Carries three loose blades under a robotic mower at 2,300 rpm. Heights in mm above the floor at the middle setting.
- Drive hub above: flange 42 across, face at 50, pilot 14, three M4 screws on a 16.5 radius.
- Blades: pivots on an 86 radius, 120° apart, each on an M4 shoulder screw whose shoulder must seat at 36.2. Each blade pulls outward with about 13 N. The tips run on a 110 radius, and a blade that hits something must be able to fold back.
- Below: a bearing housing, 24 across, up to 45, with screw posts up to 41 within a 25 radius; then a flat plate at 31.
- Above: a fixed guard, whose underside falls from 58 at a radius of 40 to 50 near its rim.
- Wet grass, sand, the odd stone.
- 60,000 a year.

The middle must clear a housing that reaches 45 mm, while the blades need their seats at 36.2. So the disc is dished: its underside lies at 47 round the hub and slopes down to 36.2 between radii of 32 and 72 mm.

PA6-GF30 is tough when damp, and one shot forms dish, rim and bosses. The dish is 3 mm thick. An upturned rim 6 mm high, at a radius of 96, stiffens the edge. The blades stand 14 mm beyond it and fold back almost wholly under it.

The 13 N per blade is small, but the screws come out at every blade change. Each pivot therefore gets a 10.6 mm boss with a blind 5.6 mm hole for a heat-set M4 insert. The usual M4 insert wants that size: a 5 mm hole would be about 0.6 mm too tight, and in it the insert would push up molten plastic and could stand proud of the seat at 36.2. The 5.6 mm hole still leaves a wall of about 2.5 mm. The insert must be set flush, since the screw's shoulder bears on it. The bosses end at 45.2, about 5 mm under the guard.

A 14.1 mm bore centres the disc on the pilot, and three 4.5 mm holes pass the hub's screws.

The part in CadQuery (millimetres):

```python
"""Cutting disc."""

from math import cos, radians, sin
import cadquery as cq


def polar(r, angle):
    return r * cos(radians(angle)), r * sin(radians(angle))


def ring_of(r, count, first=0):
    return [polar(r, first + 360 * k / count) for k in range(count)]


WALL = 3
CUT_Z = 35
PIVOT_R = 86
BLADE_PIVOTS = ring_of(PIVOT_R, 3, 90)
BLADE_SHOULDER = (5.7, 1.2)
DISC_R, DISC_Z, DISC_SCREWS = 96, 47, ring_of(16.5, 3, 30)
HUB_PILOT = 14


def pegs(points, d, start, end, draft=0.75):
    peg = cq.Workplane("XY", origin=(0, 0, start)).pushPoints(points).circle(d / 2)
    return peg.extrude(end - start, taper=draft) if draft else peg.extrude(end - start)


def holes(points, d, start, end, draft=0.6):
    return pegs(points, d, start, end, draft)


rim = CUT_Z + BLADE_SHOULDER[1]
cutter = (
    cq.Workplane("XZ")
    .polyline([
        (HUB_PILOT / 2 + 0.05, DISC_Z),
        (32, DISC_Z),
        (72, rim),
        (DISC_R, rim),
        (DISC_R - 0.1, rim + 6),
        (DISC_R - 2.4, rim + 6),
        (DISC_R - 2.6, rim + WALL),
        (72.4, rim + WALL),
        (32.4, DISC_Z + WALL),
        (HUB_PILOT / 2 + 0.05, DISC_Z + WALL),
    ])
    .close()
    .revolve(360, (0, 0, 0), (0, 1, 0))
)
cutter = cutter.edges("%CIRCLE").filter(lambda e: round(e.radius(), 3) in (32, 72.4)).fillet(10)
cutter = cutter.edges("%CIRCLE").filter(lambda e: round(e.radius(), 3) in (72, 32.4)).fillet(13)

cutter = (
    cutter
    .union(pegs(BLADE_PIVOTS, 10.6, rim + 1, rim + 9))
    .cut(holes(BLADE_PIVOTS, 5.6, rim, rim + 7.2, 0))  # for heat-set M4 inserts, set flush
    .cut(holes(DISC_SCREWS, 4.5, DISC_Z, DISC_Z + WALL))
)

result = cutter
```
